Each end of a robot's chassis needs a tie between its two side plates, because every wheel, hung outside its plate, twists it by about 10 N m. With two a robot, that is 40 a year. Take heights from the floor's top and depths from the tie's outer face toward the wheels. The plates' inner faces are 346.5 mm apart, with M4 threads at depth 10, heights 6.8 and 52.8. The floor takes M4 screws at depth 11.5, at 26 and 120 mm either side of the middle. A wheel motor 42 mm across reaches in from each plate at depth 35, height 22.8. At the front only, a stiffening channel, 20 wide and 16 high, lies on the floor across the middle, and two 3 mm camera leads cross at height 26, 8 mm either side of the middle. At the rear, the main switch's 3 mm lead crosses in the middle, at a height of about 37. Mass matters.

Carried by one pair of end screws 46 mm apart, 10 N m makes a couple of about 220 N. A sheet web as deep as that spacing takes it easily, so I fold the tie from 1.9 mm 5052, laser cut.

It stands 63 mm high. Lips of 11 mm at top and bottom keep it from buckling, and ears at the ends lie flat on the side plates. The ears are 16 mm deep and would touch the motors, so a 44 mm circle is cut out of their edges.

For mass, the web is opened into triangles, which leave diagonals about 5 mm wide to carry the shear. A window 38 mm wide in the middle lets the camera leads through, about 3 mm clear of its lower edge.

Below it a notch 21 mm wide and 16.1 mm high fits over the front channel, so under load the web bears on the channel's edges. At the rear the notch stays empty, and the floor carries the pull past it from screw to screw: 10 N m over about 60 mm is 170 N, which an M4 screw bears easily. Four feet widen the bottom lip for clinch nuts.

CAD program (CadQuery, mm):

```python
"""Cross member. It ties the side plates' ends, and takes the wheels' camber moments. The web's outer face lies on x = 0; its flanges point to +x, toward the axle. z counts from the ground, and the floor's top lies at z = 112.21."""

import math
import cadquery as cq

AXLE_X = 155
LEFT, RIGHT = 1, -1
THIN = 1.21
PLATE = 4.76
CLEAR = {3: 3.4, 4: 4.5, 5: 5.5}
CLINCH_HOLE = 5.4
TYRE_D = 270
AXLE_Z = TYRE_D / 2
SIDE_Y = 178  # outer face of the side plates
WHEEL_MOTOR_D = 42
FLOOR_Z = 111
FLOOR_TOP = FLOOR_Z + THIN
INSIDE_Y = SIDE_Y - PLATE
FLANGE, FLANGE_HOLE, LIP = 19, 11.5, 11
CROSS_X, CROSS_T = 190, 1.9  # the cross members' outer faces, and their sheet
CROSS_HOLE, CROSS_EAR, CROSS_SCREWS_Z, CROSS_FEET_Y = 10, 6, (119, 165), (-120, -26, 26, 120)  # their end screws stand so far from the outer face, and from the ears' edges
KEEL_W = 20
KEEL_H = 16


def flange(root, outward, rise, length, height, t):
    """A bend of radius t and its leg. root: the middle of the edge, on the outside face, where the bend begins; height: over that face, at a right angle."""
    s = math.sqrt(0.5)
    return (
        cq.Workplane(cq.Plane(root, outward, cq.Vector(outward).cross(cq.Vector(rise))))
        .moveTo(0, 0)
        .threePointArc((2 * t * s, 2 * t * (1 - s)), (2 * t, 2 * t))
        .lineTo(2 * t, height)
        .lineTo(t, height)
        .lineTo(t, 2 * t)
        .threePointArc((t * s, 2 * t - t * s), (0, t))
        .close()
        .extrude(length / 2, both=True)
    )


def feet(ys, t):
    """Ears for the clinch nuts, on a lip that stands on the floor."""
    return (
        cq.Workplane(origin=(0, 0, FLOOR_TOP))
        .pushPoints([(FLANGE_HOLE, y) for y in ys])
        .box(2 * (FLANGE - FLANGE_HOLE), 16, t, centered=(True, True, False))
        .edges("|Z")
        .fillet(3)
    )


def side_bores(points, diameter):
    """Holes at (x, z) through both side faces, to be subtracted."""
    return cq.Workplane("XZ", origin=(0, INSIDE_Y, 0)).pushPoints(points).circle(diameter / 2).extrude(2 * INSIDE_Y)


t, notch, (low, high) = CROSS_T, KEEL_W / 2 + 0.5, CROSS_SCREWS_Z
bottom, top, half, end = FLOOR_TOP + 2 * t, high + CROSS_EAR, INSIDE_Y - 2 * t, INSIDE_Y - 12
sill, head = bottom + 3 * t, top - 3 * t

member = cq.Workplane(origin=(0, 0, bottom)).box(t, 2 * half, top - bottom, centered=(False, True, False))
member = member.cut(
    cq.Workplane(origin=(0, 0, FLOOR_TOP)).box(t, 2 * notch, KEEL_H + 0.1, centered=(False, True, False))
)  # at the front, the stiffening channel's edges bear here

windows = [
    [(24, sill), (88, sill), (24, head)],
    [(33, head), (93, sill + 3), (153, head)],
    [(98, sill), (end, sill), (end, head)],
    [(-19, 134), (19, 134), (19, head), (-19, head)],
]
for points in windows:
    window = cq.Workplane("YZ").polyline(points).close().extrude(t).edges("|X").fillet(2.5)
    member = member.cut(window).cut(window.mirror("XZ"))

member = member.union(flange((0, 0, top), (0, 0, 1), (1, 0, 0), 2 * end, LIP, t))
for side in (LEFT, RIGHT):
    ear = (
        cq.Workplane(origin=(CROSS_HOLE + 0.5, side * (INSIDE_Y - t / 2), low))
        .box(2 * CROSS_EAR - 1, t, 2 * CROSS_EAR)
        .edges("|Y")
        .fillet(2)
    )
    member = (
        member
        .union(flange((0, side * (notch + 2 + end) / 2, bottom), (0, 0, -1), (1, 0, 0), end - notch - 2, LIP, t))
        .union(flange((0, side * half, (bottom + top) / 2), (0, side, 0), (1, 0, 0), top - bottom, CROSS_HOLE + CROSS_EAR, t))
        .union(ear)
    )
member = member.union(feet(CROSS_FEET_Y, t))

member = member.cut(side_bores([(CROSS_HOLE, z) for z in CROSS_SCREWS_Z], CLEAR[4]))
member = member.cut(side_bores([(CROSS_X - AXLE_X, AXLE_Z)], WHEEL_MOTOR_D + 2))
member = member.cut(
    cq.Workplane(origin=(0, 0, FLOOR_TOP))
    .pushPoints([(FLANGE_HOLE, y) for y in CROSS_FEET_Y])
    .circle(CLINCH_HOLE / 2)
    .extrude(t)
)

result = member
```
